Hang a small propeller motor under a level shaft of 7.99 mm diameter. The motor's axis is upright and crosses the shaft's axis; use that crossing as datum.

The motor's mounting face is 25.6 mm across and lies 8 mm below the datum. It has four M3 threads, 3 mm deep, in two opposed pairs on circles of 16 and 19 mm, at 45° to the shaft. A 2.1 mm hole crosses the shaft level, 15 mm from the datum on the outer side, for an M2 bolt.

The worst load is 9.5 N straight down, from a jolt with full thrust. Motor torque is up to 0.055 N m about the upright axis. The mount flies, so grams count. Volume: 50 a year.

The load is small, so the room between motor and shaft sets the shape. A deck 3 mm thick covers the motor's face and ends 5 mm below the axis, 1 mm under the shaft. The M3 screws go in from above, and their button heads fit either side of the shaft. Screws 6 mm long pass the deck and fill the motor's 3 mm threads.

Two eyes, 6 mm long and 30 mm apart, carry the deck on the shaft. Each takes half of the 9.5 N. In between, the deck bends with 9.5 × 30 / 4 = 71 N mm, under 3 MPa across its middle hole. The eyes' spacing also resists the motor's torque. One M2 bolt through the outer eye stops the saddle from turning or sliding.

Deck and eyes are sintered as one piece in PA12. Both eyes are then reamed in line to 8.1 mm, so the saddle slides on without binding.

The model, in CadQuery:

```python
"""Motor saddle."""

from math import cos, radians, sin
import cadquery as cq

M2_CLEARANCE = 2.2
M3_CLEARANCE = 3.4
SHAFT_HOLE = 8.1
EYE_W, EYE_R, EYE_L, EYE_X, DECK_Z = 13, 2, 6, 15, (-8, -5)  # the eyes on the shaft, and the motor saddle
MOTOR_BASE = 25.6
MOTOR_CROSS = 16, 19  # the standard four M3


def polar(r, angle, centre=(0, 0)):
    return centre[0] + r * cos(radians(angle)), centre[1] + r * sin(radians(angle))


MOTOR_SCREWS = [polar(MOTOR_CROSS[k % 2] / 2, 45 + 90 * k) for k in range(4)]

base = cq.Workplane("XY", origin=(0, 0, DECK_Z[0]))
deck_t = DECK_Z[1] - DECK_Z[0]

deck = (
    base.circle(MOTOR_BASE / 2).extrude(deck_t)
    .union(base.rect(2 * EYE_X + EYE_L, EYE_W).extrude(deck_t))
    .cut(base.circle(3.5).extrude(deck_t))
    .cut(base.pushPoints(MOTOR_SCREWS).circle(M3_CLEARANCE / 2).extrude(deck_t))
)

eyes = (
    base.pushPoints([(-EYE_X, 0), (EYE_X, 0)])
    .box(EYE_L, EYE_W, EYE_W / 2 - DECK_Z[0], centered=(True, True, False))
    .edges("|X and >Z")
    .fillet(EYE_R)
)

shaft = cq.Workplane("YZ").circle(SHAFT_HOLE / 2).extrude(EYE_X + EYE_L / 2, both=True)
screw = (
    cq.Workplane("XZ", origin=(EYE_X, 0, 0))
    .circle(M2_CLEARANCE / 2)
    .extrude(EYE_W / 2, both=True)
)

result = deck.union(eyes).cut(shaft).cut(screw)
```
